A motor shaft hangs in its lower bearing by a single disc under the shaft's end. Datum: the lower face of the bearing's inner ring.

- Inner ring: bore 25 mm, outside 32 mm. The disc bears on this ring only; the seal beyond it must stay free.
- Shaft: its end lies 0.5 mm above the datum, with three M4 threads on a 7.5 mm radius, 120° apart.
- Each screw is tightened to about 3.1 kN. In flight the rotor adds 712 N in all.
- The disc must stay flat. If it dishes, the screws lose their pull and the bearings come loose.
- Room below: 8 mm, of which the screw heads take 4 mm.
- It turns at up to 2,358 rpm in a closed but damp space.
- 20,000 a year.

The screws pull at a radius of 7.5 mm, but the ring supports the disc only outside 12.5 mm, so the disc is bent like a plate. Across a diameter through one hole the moment is 4.65 kN × 9 mm - 3.1 kN × 6.5 mm = 22 N m. A section 26.5 mm wide and 3 mm thick then sees about 550 MPa.

Soft stainless yields at less than half of that. Even at 4 mm, which would leave the screw heads no clearance, it would see about 310 MPa and dish. The disc is therefore 420 stainless, hardened to 48 HRC, which stays elastic at 3 mm.

It is blanked and pierced from annealed strip in one stroke, so holes and rim stay concentric, and hardened afterwards. The outside is 31 mm: it covers most of the ring's face and stays 0.5 mm inside its edge, clear of the seal. The three holes are 4.5 mm. There is no centre hole, since it would only weaken the plate.

CAD program (build123d, mm):

```python
"""End washer. Hardened like the shaft: its screws draw it against the lower bearing, clear of the shaft's end. z = 0 is its underside, where the screw heads bear; the brief's datum, the inner ring's lower face, lies at z = 3"""

import math
from build123d import *

ABUTMENT_D = 31
END_WASHER_T = 3
END_SCREW_R, END_SCREW_ANGLES = 7.5, (0, 120, 240)  # three screws carry the lift, so that no spin can undo them
CLEAR = {2: 2.4, 3: 3.4, 4: 4.5, 5: 5.5, 6: 6.6, 8: 8.4}
UP = (Align.CENTER, Align.CENTER, Align.MIN)


def polar(radius, angle):
    return radius * math.cos(math.radians(angle)), radius * math.sin(math.radians(angle))


END_SCREWS = [polar(END_SCREW_R, a) for a in END_SCREW_ANGLES]

with BuildPart() as washer:
    Cylinder(ABUTMENT_D / 2, END_WASHER_T, align=UP)
    with Locations(END_SCREWS):
        Hole(CLEAR[4] / 2)

result = washer.part
```
